- Joins the two side walls of a telescopic fork's middle stage. Datum: the stage's centre.
- The walls' inner faces are 118 mm apart.
- The slides above and below pass 10 mm from the centre height.
- Chain wheels of 72 mm outside diameter turn at ±535 mm along the stage.
- Two chain anchors stand under it, at ±300 mm. Each can be pulled lengthways with 6.7 kN, 35 mm from the centre height, if the fork jams.
- Two 10 mm stop pins stand through it, at 465 mm along and 7 mm across, and diagonally opposite. They limit the stroke.
- Clean indoor air. 24 a year.

The slides leave 20 mm of height, so I take 16 mm plate with 2 mm free above and below. S355 welds well to walls and anchors, and a laser cuts the blank.

It is 118 mm wide, to fill the space between the walls, and 970 mm long. Its ends stand at ±485 mm and the chain wheels' rims at 499 mm, so 14 mm stays free.

A jammed chain bends the web with 6.7 kN × 35 mm = 235 N m. One cross-section gives 118 × 16² / 6 = 5030 mm³, so 47 MPa even if one side of the anchor takes it all.

The two stop pin holes are finished to 10 mm after cutting, for pins pressed in 0.03 mm oversize.

The part in CadQuery (millimetres):

```python
"""Middle web."""

import cadquery as cq

SIDES = (1, -1)
STROKE = 740
SLIDE_WEB = 16
WEB_L = 970
FORK_GAP = 118
ANCHOR_X = 300
ANCHOR_L = 40
INNER_LANE = 7
STOP_D = 10
STOP_X = STROKE - ANCHOR_X + ANCHOR_L / 2 + STOP_D / 2

result = (
    cq.Workplane("XY")
    .box(WEB_L, FORK_GAP, SLIDE_WEB)
    .faces(">Z")
    .workplane(origin=(0, 0, 0))
    .pushPoints([(s * STOP_X, s * INNER_LANE) for s in SIDES])
    .hole(STOP_D)
)
```
